This lower shell of a toy's remote holds two AA cells (14.5 x 50.5 mm at most) lying crosswise in the middle, which a door 1.4 mm thick covers. From the seam with the front shell: the front's four screw bosses, 4.4 mm thick, reach 1.2 mm in at (±46, -35) and (±31, 25); the circuit board's back lies 1 mm above. The rim also takes the lower halves of two grip tips' necks, 7 mm round, at (±49, -45.8) and leaning 12° outward, and of two shoulder strips, 15.5 x 5 mm, that lie along it about (±40, 29.3). The door, 78.8 x 33.2 mm, has captive M2.5 screws at (±34, -2), in cups 7.8 mm wide that stand 2.2 mm further into the shell; they need steel nuts here that a screw can't push out. Sprung contacts on 0.2 mm plates serve the cells; a cell put in the wrong way round must make no contact. The shell may be 22 mm deep. Thumbs press the board with 20 N, and the remote gets dropped. 100,000 a year.

I mould bay, nut seats and shell as one piece of ABS, 19 mm deep with 2 mm walls. The bay is 29.8 mm wide and 56.5 long, which takes two cells, their springs and the plates. The plates slide into slots from the door's side and snap behind small barbs. Lips stand 1.1 mm ahead of the plates: a cell's nub reaches the contact, but a flat end stays 0.9 mm short, so a reversed cell is dead.

Each nut is pressed into a hexagon from inside. A screw that meets its nut askew would push it into the shell, so two lugs beside it are heat-staked over its face.

Sockets take the front's bosses, with 1.5 mm of plastic under each screw's head. Four posts, 2.6 mm thick, stand under the board at its sides and take the thumbs' push there. Ribs tie the bay to the outer walls.

The model, in FreeCAD:

```python
"""Remote back. With the bay for two AA cells."""

import math

import FreeCAD as App
import Part
from FreeCAD import Vector

WALL = 2  # of shells
DRAFT = math.tan(math.radians(1.5))
FINE_DRAFT = math.tan(math.radians(0.7))  # on ribs, bosses and bores
CORE_DRAFT = math.tan(math.radians(0.55))  # on core pins
CORNER, ROOT = 0.8, 0.6  # inside radii: between the walls of a shell; at the roots of ribs and bosses
SMALL = dict(d=2.2, long=6.5, head=4.2, pilot=1.7, clear=2.4, boss=4.4)
SPIGOT = 1.2  # a boss enters its mate's socket this far
WELL = 2.6  # a boss with a screw's well is this much thicker than its mate
SEAT = 1.5  # plastic under a screw's head
GRIP = 0.02
RIB = 1.2
CELL_LONG = 50.3
CELL_PITCH = 14.7
CELL_SPRING = dict(wire=0.5, outer=4.8, active_coils=3, free_length=6.6, fitted_length=4)  # 4 N on the shortest cell, of 49.2; elastic until it is solid
STRIP, PIP, CONTACT_WINDOW = 0.2, (2.6, 0.24), (3.6, 3.6, 5.7)  # pip: diameter, height; window: half its width, its edges
CONTACT_EDGES = (5.5, 5.95)
CONTACT_PAD = 0.8
BARB = 0.26
LIP, LIP_GAP = 1.12, 9.9  # a cell's nub, 1 high at least, reaches the pip between the lips; its flat end stays 0.9 off
CONTACT_Y = (CELL_LONG + CELL_SPRING["fitted_length"] + PIP[1]) / 2 + STRIP
BAY_LONG = 2 * (CONTACT_Y + CONTACT_PAD)
BAY_HALF = 14.9
BAY_WALL = 1.4
CELL_DEPTH = 7.4
CAPTIVE = dict(d=2.5, long=8, head=5, high=2.1, waist=1.9, waist_long=4.8, clear=2.7, boss=7.6)  # the doors' screws
CLIP, NUT, NUT_DEEP = (4.5, 0.5), (5, 2), 5.3  # DIN 6799 1.9; ISO 4032 M2.5, and how far it lies below the screw's head
NUT_BOSS_TOP = NUT_DEEP + NUT[1] + 0.3
NUT_LUG, NUT_LUG_SET = (2.8, 3.5, 0.2), (1.7, 0.8)  # width, outer radius and bevel; inner radius and height over the nut, as staked
REMOTE = [(0, 27.5), (20, 27), (23, 32.5), (28, 35), (52, 23.5), (55.5, 16), (58, -1), (63, -37), (58.8, -38.5), (57.5, -44), (40.5, -47.6), (33.5, -43), (31.5, -33), (24, -28.8), (0, -28.6)]
REMOTE_BACK, REMOTE_DOOR, REMOTE_DOOR_CUP = 19, 1.4, (7.8, 2.2)
GRIP_RIBS = range(-4, -29, -4)
GRIP_TIP = (49, -45.8)
GRIP_LEAN = 12
SHOULDER_STRIP = ((33, 32.6), (47, 25.9))
REMOTE_SCREWS = [(46, -35), (31, 25)]
REMOTE_BOARD_Z = 1
REMOTE_RIBS = [((43, 38), (43, -52)), ((28.7, 10), (66, 10)), ((28.7, -16), (66, -19.4)), ((43, -4), (66, -4)), ((15, 14), (15, 32)), ((15, -18), (15, -34))]
REMOTE_BAY_Y, REMOTE_BAY_FLOOR, REMOTE_DOOR_SCREWS = -2, -2.4, 34
X = Vector(1, 0, 0)
Z = Vector(0, 0, 1)
YZ = App.Placement(Vector(), App.Rotation(Vector(1, 1, 1), 120))  # outlines as (y, z)


def frame_at(x, y, z=0, turn=0):
    """A frame at that point, turned about z."""
    return App.Placement(Vector(x, y, z), App.Rotation(Z, turn))


def placed(shape, frame):
    return shape.transformed(frame.toMatrix())


def contour(points, z):
    """A closed outline at that height, straight from corner to corner."""
    return Part.makePolygon([Vector(p[0], p[1], z) for p in [*points, points[0]]])


def inset(points, by):
    """The same outline, further in."""
    pairs = list(zip(points, [*points[1:], points[0]]))
    hand = math.copysign(1, sum(a[0] * b[1] - a[1] * b[0] for a, b in pairs))
    normals = [Vector(a[1] - b[1], b[0] - a[0], 0).normalize() * hand for a, b in pairs]
    moves = [(m + n) * (by / max(1 + m.dot(n), 0.3)) for m, n in zip([normals[-1], *normals], normals)]
    return [(p[0] + v.x, p[1] + v.y) for p, v in zip(points, moves)]


def both_sides(half):
    """A whole outline from its half at u >= 0."""
    return [*half, *((-p[0], p[1]) for p in reversed(half) if p[0])]


def rectangle(u0, u1, v0, v1):
    return [(u0, v0), (u1, v0), (u1, v1), (u0, v1)]


def polar(centre, radius, angle):
    return centre[0] + radius * math.cos(math.radians(angle)), centre[1] + radius * math.sin(math.radians(angle))


def prism(points, start, end, draft=0.0):
    """An outline extruded from start to end; with draft it narrows on the way."""
    if not draft:
        return Part.Face(contour(points, start)).extrude(Vector(0, 0, end - start))
    return Part.makeLoft([contour(points, start), contour(inset(points, draft * abs(end - start)), end)], True, True)


def hollowed(steps, wall):
    """Steps (depth, inset) of a surface that lies a wall further in; a small bevel vanishes there."""
    inner = [(0, steps[0][1] + wall), *inset([(-99, steps[0][1]), *steps[1:], (steps[-1][0], 99), (-99, 99)], wall)[1:len(steps)]]
    return [step for step, after in zip(inner, [*inner[1:], (99, 99)]) if after[0] > step[0]]


def terraced(points, steps, wall=0.0, way=1):
    """A faceted pad: the outline at z = 0, then at each (depth, inset). With wall: the room inside it."""
    steps = hollowed([(0, 0), *steps], wall) if wall else [(0, 0), *steps]
    return Part.makeLoft([contour(inset(points, by), way * depth) for depth, by in steps], True, True)


def rod(at, way, d, length, draft=0.0):
    """A cylinder of diameter d at its start; with draft it widens on the way."""
    if draft:
        return Part.makeCone(d / 2, d / 2 + draft * length, length, Vector(*at), way)
    return Part.makeCylinder(d / 2, length, Vector(*at), way)


def turned(points, at=(0, 0, 0), way=Z):
    """An outline (radius, height) revolved about an axis."""
    profile = Part.makePolygon([Vector(r, 0, h) for r, h in [*points, points[0]]])
    return placed(Part.Face(profile).revolve(Vector(), Z, 360), App.Placement(Vector(*at), App.Rotation(Z, way)))


def block(x0, x1, y0, y1, z0, z1):
    return Part.makeBox(abs(x1 - x0), abs(y1 - y0), abs(z1 - z0), Vector(min(x0, x1), min(y0, y1), min(z0, z1)))


def rib(a, b, top, root, thick):
    """A rib from a to b, standing along z; it thickens toward its root."""
    across = Vector(a[1] - b[1], b[0] - a[0], 0).normalize() * (thick / 2)
    return prism([(p[0] + k * across.x, p[1] + k * across.y) for p, k in ((a, 1), (a, -1), (b, -1), (b, 1))], top, root, -FINE_DRAFT)


def united(*solids):
    return solids[0].fuse(list(solids[1:])).removeSplitter()


def without(shape, *tools):
    return shape.cut(list(tools)).removeSplitter()


def point_on(edge, part):
    """The parameter at that part of an edge's way."""
    first, last = edge.ParameterRange
    return first + part * (last - first)


def new_edges(shape, *parents):
    """The edges of a shape that don't lie on an edge of its parents."""
    old = Part.Compound([edge for parent in parents for edge in parent.Edges])
    return [edge for edge in shape.Edges
            if any(Part.Vertex(edge.valueAt(point_on(edge, part))).distToShape(old)[0] > 1e-4 for part in (0.3, 0.6))]


def round_joints(ribs, way):
    """Ribs, walls and bosses that stand along that way as one solid, rounded where they run into each other."""
    grid = united(*ribs).Solids[0]
    return grid.makeFillet(CORNER, [edge for edge in new_edges(grid, *ribs) if abs(edge.tangentAt(point_on(edge, 0.5)).dot(way)) > 0.9])


def round_roots(room, ribs, radius=ROOT):
    """What is left of a room round its ribs, which are rounded where they stand on its floor and walls."""
    left = without(room, ribs).Solids[0]
    return left.makeFillet(radius, new_edges(left, room, ribs))


def well_boss(at, way, length, screw):
    return rod(at, way, screw["boss"] + WELL, length, FINE_DRAFT)


def screw_well(at, way, length, screw):
    """From the face at that point: the socket for the mating boss, the hole, and the well that the screw is sunk in."""
    socket, hole, well = screw["boss"] / 2 + 0.1, screw["clear"] / 2, screw["head"] / 2 + 0.25
    return turned([(0, -0.2), (socket + 0.15, -0.2), (socket, SPIGOT), (hole, SPIGOT), (hole, SPIGOT + SEAT), (well, SPIGOT + SEAT),
                   (well + FINE_DRAFT * length, length), (0, length)], at, way)


def nut_pocket(seat, door):
    """Behind a door of that thickness: room for the clip, the hole, and the hexagon that the nut is pressed into from inside."""
    hole, clip = CAPTIVE["clear"] / 2, CLIP[0] / 2 + 0.3
    way = turned([(0, door - 0.2), (clip, door - 0.2), (clip, door + 0.9), (hole, door + 0.9), (hole, NUT_DEEP + 0.1), (0, NUT_DEEP + 0.1)])
    mouth = Part.makeLoft([contour(hexagon(NUT[0] - 2 * GRIP + more), NUT_DEEP + z) for z, more in ((0, 0), (NUT[1], 0), (NUT[1] + 0.4, 0.6))], True, True)
    return placed(united(way, mouth), frame_at(*seat))


def nut_lugs(seat, flat):
    """Two lugs on a nut's boss, at the flats that look along that angle. They are heat-staked over the nut, so that its screw can't push it out."""
    (wide, outer, bevel), (inner, high) = NUT_LUG, NUT_LUG_SET
    lug = terraced(rectangle(inner, outer, -wide / 2, wide / 2), [(high - bevel, FINE_DRAFT * (high - bevel)), (high, bevel)])
    x, y, z = seat
    return [placed(lug, frame_at(x, y, z + NUT_DEEP + NUT[1], flat + turn)) for turn in (0, 180)]


def hexagon(flats):
    return [polar((0, 0), flats / math.sqrt(3), 60 * k) for k in range(6)]


def contact_slots(frame, end, deep, narrow, divided):
    """Pads and lips that keep the contacts at an end wall of a battery bay, whose floor is z = 0 of the frame and whose mouth lies toward -z.
    narrow: how far the slots have the width of the terminals, so that a wider plate stops there; divided: how far the middle lip reaches."""
    face, wall, lip_end = end * (CONTACT_Y - STRIP - 0.02), end * (BAY_LONG / 2 + 1), LIP_GAP / 2
    ridge = lambda x0, x1, y0, y1, high: prism(rectangle(x0, x1, y0, y1), 0.1, -high, CORE_DRAFT)
    middle, front = CELL_PITCH / 2, face - end * LIP
    parts = [ridge(x - 3.4, x + 3.4, end * CONTACT_Y, wall, deep) for x in (-middle, middle)]
    parts += [ridge(way * (middle + lip_end), way * (BAY_HALF + 1), front, face, deep) for way in (1, -1)]
    for edge, high, inner in ((CONTACT_EDGES[0] + 0.03, narrow, narrow), (CONTACT_EDGES[1] + 0.03, deep, divided * (divided > narrow))):
        parts += [ridge(way * (middle + edge), way * (BAY_HALF + 1), face - end * LIP / 2, wall, high) for way in (1, -1) if high]
        parts += [ridge(edge - middle, middle - edge, face - end * LIP / 2, wall, inner)] if inner else []
    parts += [ridge(lip_end - middle, middle - lip_end, front, face, divided)] if divided else []
    return [placed(part, frame) for part in parts]


def catch_place(frame, x, end):
    """On the end wall of a bay, at the upper edge of a contact's window; z points to the bay's floor and y into the wall."""
    return frame * frame_at(x, end * CONTACT_Y, CONTACT_WINDOW[2] - 0.05 - CELL_DEPTH, 90 - 90 * end)


def catch(place):
    """The barb that a contact snaps over."""
    return placed(prism([(0.6, 0), (-BARB, 0), (-BARB, -0.5), (0.6, -3.4)], -1, 1), place * YZ)


def bay_blades(frame, catches, ends=(1,), lean=CORE_DRAFT):
    """Ways through a bay's floor for the terminals' solder tags, at those ends, and the notch over each barb through which the mould forms it."""
    tags = [placed(prism(rectangle(x - 2.9, x + 2.9, end * (CONTACT_Y - 0.8), end * (BAY_LONG / 2 + 2.4)), -0.02, 3, -CORE_DRAFT), frame) for x in (-CELL_PITCH / 2, CELL_PITCH / 2) for end in ends]
    notches = [placed(prism(rectangle(-1.25, 1.25, -BARB - 0.1, CONTACT_PAD + 2.2), 0, 22, -lean), place) for place in catches]
    return united(*tags, *notches).Solids


GRIPS = [App.Placement(Vector(way * GRIP_TIP[0], GRIP_TIP[1], 0), App.Rotation(Z, way * GRIP_LEAN) * App.Rotation(X, 90)) for way in (1, -1)]
REMOTE_BAY = frame_at(0, REMOTE_BAY_Y, REMOTE_BAY_FLOOR, 90)
REMOTE_CATCHES = [catch_place(REMOTE_BAY, way * CELL_PITCH / 2, end) for way in (1, -1) for end in (1, -1)]
REMOTE_DOOR_PLACES = [(way * REMOTE_DOOR_SCREWS, REMOTE_BAY_Y) for way in (1, -1)]
REMOTE_SCREW_PLACES = [(way * x, y) for x, y in REMOTE_SCREWS for way in (1, -1)]


def remote_body(wall=0.0):
    steps = [(12, 0.35), (17, 2.2), (REMOTE_BACK, 4.6)]
    hull = [p for k, p in enumerate(REMOTE) if k != 8]
    return terraced(both_sides(hull), steps, wall, -1)


def strip_frame(way):
    (x0, y0), (x1, y1) = SHOULDER_STRIP
    return frame_at(way * (x0 + x1) / 2, (y0 + y1) / 2, 0, way * math.degrees(math.atan2(y1 - y0, x1 - x0)))


STRIP_LONG = math.dist(*SHOULDER_STRIP)


def remote_rim_cuts():
    """Notches in the rim for the grip tips' necks and the shoulder strips."""
    cuts = [placed(rod((0, 0, -4), Z, 7.2, 4.5), grip) for grip in GRIPS]
    return cuts + [placed(block(-STRIP_LONG / 2 - 0.05, STRIP_LONG / 2 + 0.05, -0.8, 2, 0, -2.55), strip_frame(k)) for k in (1, -1)]


def grip_bands(deep):
    """The raised band round each grip, and the ribs down its outside."""
    trim, slope = [], (REMOTE[7][0] - REMOTE[6][0]) / (REMOTE[6][1] - REMOTE[7][1])
    for k in (1, -1):
        trim.append(terraced([(k * x, y) for x, y in ((32, -38.6), (32.6, -42.4), (58.8, -38.6), (62.9, -37.2), (62.3, -33))], [(deep - 4, 0.2), (deep - 1, 1.2), (deep + 0.5, 1.7)], way=-1))
        trim += [terraced(rectangle(k * (x - 2), k * (x + 0.7), y - 0.9, y + 0.9), [(4.4, 0.25)], way=-1) for x, y in ((REMOTE[6][0] + (REMOTE[6][1] - y) * slope, y) for y in GRIP_RIBS)]
    return trim


def remote_door_outline(more=0.0):
    corner, tip = BAY_LONG / 2 + 1.4, REMOTE_DOOR_SCREWS + 5.4
    return inset(both_sides([(x, REMOTE_BAY_Y + y) for x, y in ((corner, 16.6), (tip, 4), (tip, -4), (corner, -16.6))]), -more)


room = rectangle(-BAY_LONG / 2, BAY_LONG / 2, REMOTE_BAY_Y - BAY_HALF, REMOTE_BAY_Y + BAY_HALF)
door, (cup, sunk) = REMOTE_DOOR - REMOTE_BACK, REMOTE_DOOR_CUP
inside = [well_boss((*p, 0), -Z, 22, SMALL) for p in REMOTE_SCREW_PLACES]
inside += [rod((*p, sunk - REMOTE_BACK + NUT_BOSS_TOP), -Z, CAPTIVE["boss"] + 1.6, 9, FINE_DRAFT) for p in REMOTE_DOOR_PLACES]
inside += [rod((*p, door + sunk + 1.3), -Z, cup + 2.9, 4, DRAFT) for p in REMOTE_DOOR_PLACES]
posts = [(way * 43, y) for way in (1, -1) for y in (-18, 10)]  # under the board
webs = [prism(inset(room, -BAY_WALL), REMOTE_BAY_FLOOR + BAY_WALL, -22, -CORE_DRAFT)]
webs += [rib((way * x0, y0), (way * x1, y1), REMOTE_BAY_FLOOR + 1, -22, RIB) for (x0, y0), (x1, y1) in REMOTE_RIBS for way in (1, -1)]
behind_door = prism(remote_door_outline(1.3), door + 1.3, door + 0.3, -1)
bay = prism(room, REMOTE_BAY_FLOOR, -22, -CORE_DRAFT)
bay = bay.makeFillet(CORNER, [edge for edge in bay.Edges
                              if all(abs(v.Z - REMOTE_BAY_FLOOR) < 1e-5 for v in edge.Vertexes)
                              and abs(edge.Vertexes[0].Y - edge.Vertexes[-1].Y) < 1e-5])

back = united(remote_body(), *grip_bands(13))
back = without(back, without(round_roots(without(remote_body(WALL), behind_door), round_joints(webs, Z)), *inside))
# the posts end within the back wall
back = united(back, *[rod((*p, REMOTE_BOARD_Z), -Z, 2.6, REMOTE_BOARD_Z + REMOTE_BACK - WALL / 2, FINE_DRAFT) for p in posts])
back = without(back, without(bay, *contact_slots(REMOTE_BAY, -1, 13, 0, 0), *contact_slots(REMOTE_BAY, 1, 13, 13, 13), *map(catch, REMOTE_CATCHES)))
back = without(back, prism(remote_door_outline(0.15), door, -22), *bay_blades(REMOTE_BAY, REMOTE_CATCHES), *remote_rim_cuts())
back = without(back, *[screw_well((*p, 0), -Z, 22, SMALL) for p in REMOTE_SCREW_PLACES])
back = without(back, *[rod((*p, door + sunk), -Z, cup + 0.3, sunk + 0.1, DRAFT) for p in REMOTE_DOOR_PLACES])
back = without(back, *[nut_pocket((*p, sunk - REMOTE_BACK), REMOTE_DOOR) for p in REMOTE_DOOR_PLACES])
back = united(back, *[lug for p in REMOTE_DOOR_PLACES for lug in nut_lugs((*p, sunk - REMOTE_BACK), 90)])

result = back
Part.show(result)
```
